The electrics of a lift table should be mounted on the bench and then dropped into their plastic enclosure on one carrier; only the relay board may follow afterwards. Design the carrier, 300 a year.

Inside, the enclosure measures 194 x 114 mm, but its corner posts leave only 173 mm between them lengthwise. Four bosses with M4 inserts stand at ±76 and ±36 mm from the centre. The carrier takes:

- a relay board, 60 x 100 mm, on press-in standoffs at 50 x 90 mm
- a contactor, 58 x 45 mm, 225 g, fixing holes 70 mm apart, feet 80 mm long
- a transformer, 64 x 50 mm, 850 g, holes 76 mm apart, feet 86 mm long
- an earth bar, 9 x 58 mm, holes 50 mm apart

The units are fixed with M4 screws from the front only. Metal parts must be earthed through the carrier. Damp air is possible.

The carrier has to conduct, resist damp and hold threads. Galvanised sheet does this without paint, which would insulate the earth bar's contact. It is 1.5 mm thick and laser cut.

At 172 x 108 mm it passes between the corner posts with 0.5 mm at each end and clears the long walls by 3 mm.

The board stands upright on the left, centred at -52 mm. It covers two of the boss screws, so it goes on last. Contactor and transformer lie one above the other at +22 mm, and the earth bar fits upright at +71 mm. That leaves 1 mm between the board and the transformer's feet, and 1.5 mm from the feet to the bar.

Screws can be reached only from the front, so six 5.4 mm holes take M4 clinch nuts pressed in from behind. Four 4.2 mm holes take the standoffs. The 4.5 mm holes over the bosses give the M4 screws a little play.

CAD program (CadQuery, mm):

```python
"""Gear plate."""

import cadquery as cq

GEAR_PLATE = (172, 108)
GEAR_T = 1.5
GEAR_BOSS = (76, 36)
BOARD_X = -52
BOARD_HOLES = (50, 90)
GEAR_X, GEAR_Y, CONTACTOR, TRANSFORMER = 22, 27, (58, 45, 57, 70), (64, 50, 54, 76)  # length, width, height, holes
EARTH_BAR_X = 71
EARTH_BAR = (9, 58, 6.5, 50)
GEAR_BOSSES = [(i * GEAR_BOSS[0], j * GEAR_BOSS[1]) for i in (-1, 1) for j in (-1, 1)]
BOARD_POSTS = [(BOARD_X + i * BOARD_HOLES[0] / 2, j * BOARD_HOLES[1] / 2) for i in (-1, 1) for j in (-1, 1)]
GEAR_NUTS = [(GEAR_X + s * unit[3] / 2, y) for y, unit in ((-GEAR_Y, CONTACTOR), (GEAR_Y, TRANSFORMER)) for s in (-1, 1)]
BAR_NUTS = [(EARTH_BAR_X, s * EARTH_BAR[3] / 2) for s in (-1, 1)]

plate = cq.Workplane("XY").rect(*GEAR_PLATE).extrude(GEAR_T).edges("|Z").fillet(3)
for places, d in ((BOARD_POSTS, 4.2), (GEAR_NUTS + BAR_NUTS, 5.4), (GEAR_BOSSES, 4.5)):
    holes = cq.Workplane("XY").pushPoints(places).circle(d / 2).extrude(GEAR_T)
    plate = plate.cut(holes)

result = plate
```
